This closes the gear end of a camera head's drive box and offers a 3/8"-16 socket for light accessories, with at least 6 mm of thread. Take the middle of the seam as datum, X along the long side, heights outward.

The box end is 70 x 55 mm. Its opening is 65 x 49 mm, less a rib in each corner, beyond X ±28.5 and Y ±21. The ribs' M3 threads, 9 mm deep, are at X ±31.5, Y ±24. A worm carrier stands 3 mm out of the seam, from X −3.8 to 16.2 and Y ±15. Two screw heads on it, 7.6 mm across, reach 5.2 mm at X 0.2, Y ±11.2. A gear wheel turns 2 mm behind the seam, round X −15. Keep the cap within 15 mm of the seam.

The heads are hired out, so expect knocks and dust. We need 2,000 a year.

The carrier's screw heads set the depth: they reach 5.2 mm, so the hollow is 7 mm deep, and a 2.5 mm floor makes the cap 9.5 mm. It is die-cast in A380, which gives the tray, lugs and boss together, and then tapped and powder coated.

The accessory socket needs 7 mm of thread and a 9.5 mm hole. In a 9.5 mm cap that hole would break through its boss, so a pad raises the face by 2 mm there. The boss, 14 mm across at its end, stands at X −11.5, Y 8, beside the carrier, and stops 0.5 mm above the seam, clear of the wheel.

The corners are notched down to a 2.5 mm flange. An M3 x 10 screw then has 7.5 mm in the box, and its head sits inside the outline. Eight lugs enter the opening with 0.25 mm of play and locate the cap before the screws go in.

The model, in FreeCAD:

```python
"""Gear cap."""

import FreeCAD as App
import Part
from FreeCAD import Vector
from math import cos, radians, sin, sqrt, tan

THREE_EIGHTHS = (9.525, 1.5875, 8)  # 3/8"-16 UNC, tripod thread to ISO 1222
M3_CLEAR = 3.4
BOX, EDGE_R = 55, 2.5
HALF = BOX / 2
Y_STEP, Y_FRONT = -20, -5
Y_REAR = Y_FRONT + BOX
WALL = 2.5
DECK = 3
CAST_R = 0.8
CORNER = 3.5
SOCKET_BOSS = 15
SOCKET_THREAD = 7
SOCKET_DRILL = 9.5
CAP_H, CAP_FLANGE, CAP_NOTCH, CAP_DRAFT, CAP_EDGE = 9.5, 2.5, 6.8, 1.5, 1
LUG_AT = 12
LUG_H = 1.5
LUG_PLAY = 0.25
GEAR_CAP_W = Y_REAR - Y_STEP
PAD_L, PAD_W, PAD_H, PAD_CHAMFER = 28, 35, 2, 0.8
PAD_AT = (-11.5, 8)
GEAR_CAP_FLOOR = CAP_H - WALL


def slope(angle):
    return tan(radians(angle))


def turned(edges):
    """A solid of revolution about Z from the edges of a closed profile in XZ."""
    return Part.Face(Part.Wire(edges)).revolve(Vector(0, 0, 0), Vector(0, 0, 1), 360)


def tapped(thread, length, depth, chamfer_by):
    """A blind tapped hole that goes down from z = 0: the thread, and the tap drill's hole beyond it."""
    r, core = thread[0] / 2, thread[2] / 2
    points = [(0, 0), (r + chamfer_by, 0), (r, -chamfer_by), (r, -length), (core, -length), (core, -depth), (0, -depth), (0, 0)]
    return turned(Part.makePolygon([Vector(x, 0, z) for x, z in points]).Edges)


def outline(corners, z, inset):
    """A closed wire at height z, moved in by inset, from square (x, y, radius) corners in counterclockwise order."""
    rounds = []
    for i, (x, y, r) in enumerate(corners):
        before, after = corners[i - 1], corners[(i + 1) % len(corners)]
        p = Vector(x, y, z)
        back = Vector(before[0] - x, before[1] - y, 0)
        back.normalize()
        on = Vector(after[0] - x, after[1] - y, 0)
        on.normalize()
        shift = inset if back.cross(on).z < 0 else -inset  # inner corners move the other way
        p = p + (back + on) * shift
        if r:
            r -= shift
        rounds.append((p + back * r, p + (back + on) * (r * (1 - sqrt(0.5))), p + on * r, r))
    edges = []
    for i, (start, middle, end, r) in enumerate(rounds):
        edges.append(Part.LineSegment(rounds[i - 1][2], start).toShape())
        if r:
            edges.append(Part.Arc(start, middle, end).toShape())
    return Part.Wire(edges)


def drafted(corners, height, angle, z=0):
    """An outline extruded up or down from z, with walls that lean in."""
    inset = abs(height) * slope(angle)
    return Part.makeLoft([outline(corners, z, 0), outline(corners, z + height, inset)], True, True)


def round_top(shape, z, radius):
    """Fillet all the edges that lie at height z."""
    return shape.makeFillet(radius, [e for e in shape.Edges if abs(e.CenterOfMass.z - z) < 0.01])


def rectangle(width, height, r=0, at=(0, 0)):
    """The corners of a rectangle centred on a point."""
    return [(at[0] + a * width / 2, at[1] + b * height / 2, r) for a, b in ((-1, -1), (1, -1), (1, 1), (-1, 1))]


def notched(width, height, notch_w, notch_h, nose_r, root_r):
    """A rectangle with its four corners notched out."""
    x, y = width / 2, height / 2
    u, v = x - notch_w, y - notch_h
    return [
        (x, -v, root_r), (x, v, root_r), (u, v, nose_r),
        (u, y, root_r), (-u, y, root_r), (-u, v, nose_r),
        (-x, v, root_r), (-x, -v, root_r), (-u, -v, nose_r),
        (-u, -y, root_r), (u, -y, root_r), (u, -v, nose_r),
    ]


def corner_screws(width):
    return [(a * (width / 2 - CORNER), b * (HALF - CORNER)) for a in (-1, 1) for b in (-1, 1)]


def cap_hollow(width, floor):
    hollow = drafted(notched(width - 2 * WALL, BOX - 2 * DECK, CAP_NOTCH, CAP_NOTCH + WALL - DECK, 4.5, 1.5), floor, 3)
    return round_top(hollow, floor, CAST_R)


def cap_tray(width, floor):
    """A cap's shell: Z points out of the box from the seam."""
    tray = drafted(notched(width, BOX, CAP_NOTCH, CAP_NOTCH, CAP_NOTCH - CORNER, CAP_EDGE + 0.5), CAP_H, CAP_DRAFT)
    tray = round_top(tray, CAP_H, CAP_EDGE)
    rim = drafted(rectangle(width, BOX, EDGE_R), CAP_FLANGE, CAP_DRAFT)
    tray = tray.fuse(rim).removeSplitter().cut(cap_hollow(width, floor))
    for x, y in corner_screws(width):
        tray = tray.cut(Part.makeCone(M3_CLEAR / 2, M3_CLEAR / 2 + 0.1, CAP_FLANGE, Vector(x, y, 0)))
    # Eight lugs that enter the housing's mouth
    lug = drafted(rectangle(4.4, 2.8, at=(-1.2, 0)), -floor, 2.5, floor)
    lug = lug.fuse(drafted(rectangle(2.8, 2, at=(-LUG_PLAY - 2.8 / 2, 0)), -LUG_H, 10))
    places = [(s * (width / 2 - WALL), t * LUG_AT, 90 - 90 * s) for s in (-1, 1) for t in (-1, 1)]
    places += [(t * LUG_AT, s * (HALF - DECK), 90 * s) for s in (-1, 1) for t in (-1, 1)]
    lugs = []
    for x, y, angle in places:
        place = App.Placement(Vector(x, y, 0), App.Rotation(Vector(0, 0, 1), angle))
        lugs.append(lug.transformed(place.toMatrix()))
    return tray.multiFuse(lugs).removeSplitter()


def boss(d, bottom, floor):
    """A drafted boss under a cap's floor."""
    foot = d / 2 + (floor - bottom) * slope(2)
    # The fillet between the boss and the floor
    lean = radians(2)
    z = floor - CAST_R
    x = d / 2 + (z - bottom) * slope(2) + CAST_R / cos(lean)
    start = Vector(x - CAST_R * cos(lean), 0, z + CAST_R * sin(lean))
    middle = Vector(x + CAST_R * cos(radians(134)), 0, z + CAST_R * sin(radians(134)))
    end = Vector(x, 0, floor)
    sides = Part.makePolygon([
        end,
        Vector(foot + 1, 0, floor),
        Vector(foot + 1, 0, floor + 0.5),
        Vector(0, 0, floor + 0.5),
        Vector(0, 0, bottom),
        Vector(d / 2, 0, bottom),
        start,
    ])
    return turned(sides.Edges + [Part.Arc(start, middle, end).toShape()])


def gear_cap_casting():
    tray = cap_tray(GEAR_CAP_W, GEAR_CAP_FLOOR)
    pad = drafted(rectangle(PAD_L, PAD_W, 3, PAD_AT), PAD_H, 5, CAP_H)
    pad = round_top(pad, CAP_H + PAD_H, 0.6)
    socket = boss(SOCKET_BOSS - 1, 0.5, GEAR_CAP_FLOOR).translated(Vector(*PAD_AT, 0))
    return tray.fuse(pad).fuse(socket).removeSplitter()


hole = tapped(THREE_EIGHTHS, SOCKET_THREAD, SOCKET_DRILL, PAD_CHAMFER)
hole = hole.translated(Vector(*PAD_AT, CAP_H + PAD_H))

result = gear_cap_casting().cut(hole).removeSplitter()
Part.show(result)
```
